Two parallel shafts in a robot's wrist are too far apart for a direct gear pair of sensible size. This gear bridges them.

- Neighbours: gears of 40 and 32 teeth, module 1.5, 20° pressure angle, 12 mm face. Their axes lie on opposite sides, 52.5 and 46.5 mm away.
- It runs on a fixed 10 mm pin with two 10 × 19 × 5 mm ball bearings, whose outer faces lie 12 mm apart. The outer rings turn with the gear and must be tight in it.
- Each mesh carries up to 600 N along the pitch circle, so every tooth is bent both ways in each turn, at up to 4,850 rpm.
- The room is greased and closed by a cover.
- 400 a year.

The centre distances leave one answer: 30 teeth, 48 mm over the tips. Each tooth is loaded on both flanks in every turn, so its bending stress fully reverses: 600 / (12 × 1.5 × 0.36) = 93 MPa. That is low for hardened and tempered 42CrMo4. Nitriding helps twice, because it hardens the flanks and leaves the surface in compression.

The rings turn under the load, so they must not creep. The seats are ground to 18.99 mm, a light press on the 19 mm bearings. A ridge 2 mm wide, with a 16 mm bore, separates the seats and gives each outer ring a stop. With two 5 mm bearings this uses the whole 12 mm width, and the gear needs no hub.

About 11 mm of steel remains between seat and tooth roots. The teeth are hobbed from the ground bore, to run true in both meshes.

CAD program (build123d, mm):

```python
"""Idler gear."""

import math
from typing import NamedTuple
from build123d import *

X, Y, Z = Vector(1, 0, 0), Vector(0, 1, 0), Vector(0, 0, 1)
LEAD_IN = 0.6


class Seat(NamedTuple):
    """A bored seat about the plane's origin; its floor runs in to the diameter inner, or it has none."""

    plane: Plane
    d: float
    depth: float
    inner: float = None
    lead: float = LEAD_IN


class Keyway(NamedTuple):
    """DIN 6885 A, on the +X side of a shaft of diameter d, with its middle at z."""

    d: float
    z: float
    width: float
    length: float

    @property
    def floor(self):
        return self.d / 2 - KEY[self.width][1]

    @property
    def roof(self):
        return self.d / 2 + KEY[self.width][2]


class Teeth(NamedTuple):
    module: float
    count: int
    z0: float
    z1: float

    @property
    def tip(self):
        return self.module * (self.count / 2 + 1)


class Mitre(NamedTuple):
    """Straight full-depth teeth on a 45 degree cone whose apex is the origin; the wheel lies below it."""

    count: int
    face: float
    dish: float  # apex to the hollow front
    back: float  # apex to the back face

    @property
    def cone(self):
        return MITRE_MODULE * self.count / math.sqrt(2)


class Round(NamedTuple):
    """A turned piece: its half section as (radius, z) corners, and what is cut into it. A third number is a corner's radius; 0 leaves it sharp."""

    corners: list
    holes: tuple = ()
    grooves: tuple = ()
    keyway: Keyway = None
    hub_key: Keyway = None
    teeth: Teeth = None
    mitre: Mitre = None
    hub_spline: Teeth = None
    edge: float = 0.5


KEY = {5: (5, 3, 2.3), 6: (6, 3.5, 2.8), 10: (8, 5, 3.3)}  # width: height, depth in shaft, in hub
BACKLASH = 0.08
MITRE_MODULE, MITRE_ANGLE, MITRE_ADDENDUM, MITRE_DEDENDUM, MITRE_BACKLASH = 2.5, 20, 2.5, 3, 0.1  # the backlash is a pair's


def face(at, normal, x=None):
    """A plane; unless told, its x is the piece's X, or Y where it looks along X."""
    return Plane(origin=at, x_dir=x or (Y if abs(Vector(normal).X) > 0.99 else X), z_dir=normal)


def level(z, normal=Z):
    return face((0, 0, z), normal)


def polar(r, degrees):
    return r * math.cos(math.radians(degrees)), r * math.sin(math.radians(degrees))


def spline_bore(spline):
    return spline.module * (spline.count / 2 - 0.8)


def on_cone(along, high):
    """Radius and z of a point that lies along a mitre's pitch cone and high above it."""
    return (along + high) / math.sqrt(2), (high - along) / math.sqrt(2)


FORE_L = 1730
SPUR_END = 89
CROSS_TEETH, IDLER_TEETH, COUNTER_TEETH = (Teeth(1.5, n, -SPUR_END, -77) for n in (40, 30, 32))
IDLER_GEAR = Round([(9.495, -SPUR_END), (IDLER_TEETH.tip, -SPUR_END), (IDLER_TEETH.tip, -77), (9.495, -77), (9.495, -82), (8, -82), (8, -84), (9.495, -84)], teeth=IDLER_TEETH, edge=0.3)


def outline(points):
    """A sketch through corners (x, y) or (x, y, radius)."""
    with BuildSketch() as sketch:
        with BuildLine():
            Polyline(*[p[:2] for p in points], close=True)
        make_face()
        for x, y, r in (p for p in points if len(p) > 2 and p[2]):
            fillet(sketch.vertices().sort_by_distance((x, y, 0))[0], r)
    return sketch.sketch


def spun(points, at=Plane.XY):
    """A solid of revolution about the Z of a plane, from (radius, z) corners."""
    half = at.location * Plane.XZ.location * outline(points)
    with BuildPart() as part:
        revolve(half, Axis(at.origin, at.z_dir))
    return part.part


def slab(sketch, at, height, edge=0, taper=0):
    """A sketch extruded from a plane, with rounded edges."""
    flat = at.location * sketch
    with BuildPart() as part:
        extrude(flat, height, dir=at.z_dir, taper=taper)
        if edge:
            ends = part.faces().sort_by(Axis(at.origin, at.z_dir))
            fillet(ends[-1].edges() + ([] if taper else ends[0].edges()), edge)
    return part.part


def oblong(w, h, r):
    with BuildSketch() as sketch:
        if 2 * r < h:
            RectangleRounded(w, h, r)
        else:
            SlotOverall(w, h)
    return sketch.sketch


def hollows(cut):
    """What a seat, or each of a set of holes, takes out of the metal."""
    r = cut.d / 2
    if isinstance(cut, Seat):
        mouth = [(r, -cut.lead), (r + cut.lead, 0)] if cut.lead else [(r, 0)]
        return [spun([(0, -cut.depth), (r, -cut.depth), *mouth, (0, 0)], cut.plane)]
    tip = [(0, -cut.core_depth), (cut.core / 2, -cut.core_depth), (cut.core / 2, -cut.depth)] if cut.kind == "tap" and not cut.through else [(0, -cut.depth)]
    mouth = [(r, -cut.sink[1]), (cut.sink[0] / 2, -cut.sink[1]), (cut.sink[0] / 2, 0)] if cut.sink[0] else [(r, 0)]
    hole = spun([*tip, (r, -cut.depth), *mouth, (0, 0)])
    return [cut.plane.location * Pos(x, y) * hole for x, y in cut.points]


def machine(*cuts):
    """Cuts seats and holes into the piece that is being built."""
    if cuts:
        add([hollow for cut in cuts for hollow in hollows(cut)], mode=Mode.SUBTRACT)


def broken(piece):
    """A turned piece's corners, with a chamfer on each square outer one."""
    points, out = piece.corners, []
    for a, b, c in zip(points[-1:] + points, points, points[1:] + points[:1]):
        u, v = Vector(b[0] - a[0], b[1] - a[1]), Vector(c[0] - b[0], c[1] - b[1])
        if len(b) == 2 and b[0] and u.normalized().cross(v.normalized()).Z > 0.99:
            size = min(piece.edge, 0.4 * u.length, 0.4 * v.length)
            out += [tuple(Vector(*b) + w.normalized() * size)[:2] for w in (-u, v)]
        else:
            out.append(b)
    return out


def tooth_gap(t):
    """What a hob of 20 degrees leaves between two teeth, on +X."""
    m, pitch_r, slope, corner = t.module, t.module * t.count / 2, math.radians(20), 0.2 * t.module
    half = math.pi * m / 4 + BACKLASH / 2

    def rolled(x, deep, normal, r=0):
        run = deep / math.tan(normal)
        across, out = run + r * math.cos(normal), pitch_r - deep - r * math.sin(normal)
        return polar(math.hypot(across, out), math.degrees((x - run) / pitch_r + math.atan2(across, out)))

    flat = half - 1.25 * m * math.tan(slope) - corner * math.tan(math.radians(35))
    root = [rolled(flat, 1.25 * m - corner, math.radians(a), corner) for a in (90, 38, 20)]
    flank = [root[2]] + [rolled(half - deep * math.tan(slope), deep, slope) for deep in (0, -m)]
    with BuildSketch() as gap:
        with BuildLine():
            for side in (1, -1):
                for arc in (root, flank):
                    ThreePointArc(*[(x, side * y) for x, y in arc])
            (x, y), (u, v) = root[0], flank[2]
            Line((x, y), (x, -y))
            Polyline((u, v), (u + m, 0), (u, -v))
        make_face()
    return gap.sketch


def spline_hole(t):
    """The corners of the broach for a hub that slides on those teeth."""
    pitch_r, slope = t.module * t.count / 2, math.radians(20)
    flank = []
    for r in (spline_bore(t) - 0.05, pitch_r, t.tip + 0.1):
        lean = math.acos(min(1, pitch_r * math.cos(slope) / r))
        flank.append((r, 90 / t.count + math.degrees(math.tan(slope) - slope - math.tan(lean) + lean)))
    return [polar(r, (k + 0.5) * 360 / t.count + side * half) for k in range(t.count) for side in (-1, 1) for r, half in flank[::-side]]


def mitre_flank(m):
    """Points (across, high) of a flank at the large end: the involute of the back cone."""
    slope = math.radians(MITRE_ANGLE)
    points = []
    for high in (-MITRE_DEDENDUM, *(share * MITRE_ADDENDUM for share in (-0.7, -0.4, 0, 0.5, 1.2))):
        lean = math.acos(min(1, m.cone * math.cos(slope) / (m.cone + high)))
        turn = (math.pi * MITRE_MODULE + MITRE_BACKLASH) / 4 / m.cone + math.tan(lean) - lean - math.tan(slope) + slope
        points.append(((m.cone + high) * math.sin(turn), (m.cone + high) * math.cos(turn) - m.cone))
    return points


def mitre_gap(m):
    """One gap, on +X; its flanks run to the apex."""
    with BuildPart() as gap:
        for along in (m.cone - m.face - 1, m.cone + 1):
            r, z = on_cone(along, 0)
            flank = [(x * along / m.cone, y * along / m.cone) for x, y in mitre_flank(m)]
            with BuildSketch(Plane(origin=(r, 0, z), x_dir=Y, z_dir=(1, 0, -1))):
                with BuildLine():
                    Spline(*flank)
                    Spline(*[(-x, y) for x, y in flank])
                    for x, y in (flank[0], flank[-1]):
                        Line((x, y), (-x, y))
                make_face()
        loft(ruled=True)
    return gap.part


def cut_keyway(key):
    add(slab(oblong(key.length, key.width, key.width), face((key.floor, 0, key.z), X, Z), KEY[key.width][0]), mode=Mode.SUBTRACT)


def ring(bore, d, z0, z1):
    return spun([(bore / 2, z0), (d / 2, z0), (d / 2, z1), (bore / 2, z1)])


piece = IDLER_GEAR

with BuildPart() as part:
    add(spun(broken(piece)))
    for g in piece.grooves:
        add(ring(g.d, g.d + 6, g.z, g.z + g.width), mode=Mode.SUBTRACT)
    if t := piece.teeth:
        gap = slab(tooth_gap(t), level(t.z0), t.z1 - t.z0)
        with PolarLocations(0, t.count):
            add(gap, mode=Mode.SUBTRACT)
    if piece.mitre:
        gap = mitre_gap(piece.mitre)
        with PolarLocations(0, piece.mitre.count):
            add(gap, mode=Mode.SUBTRACT)
    if t := piece.hub_spline:
        add(slab(outline(spline_hole(t)), level(t.z0 - 2), t.z1 - t.z0 + 4), mode=Mode.SUBTRACT)
    if piece.keyway:
        cut_keyway(piece.keyway)
    if piece.hub_key:
        Box(piece.hub_key.roof, piece.hub_key.width, 2 * FORE_L, align=(Align.MIN, Align.CENTER, Align.CENTER), mode=Mode.SUBTRACT)
    machine(*piece.holes)

result = part.part
```
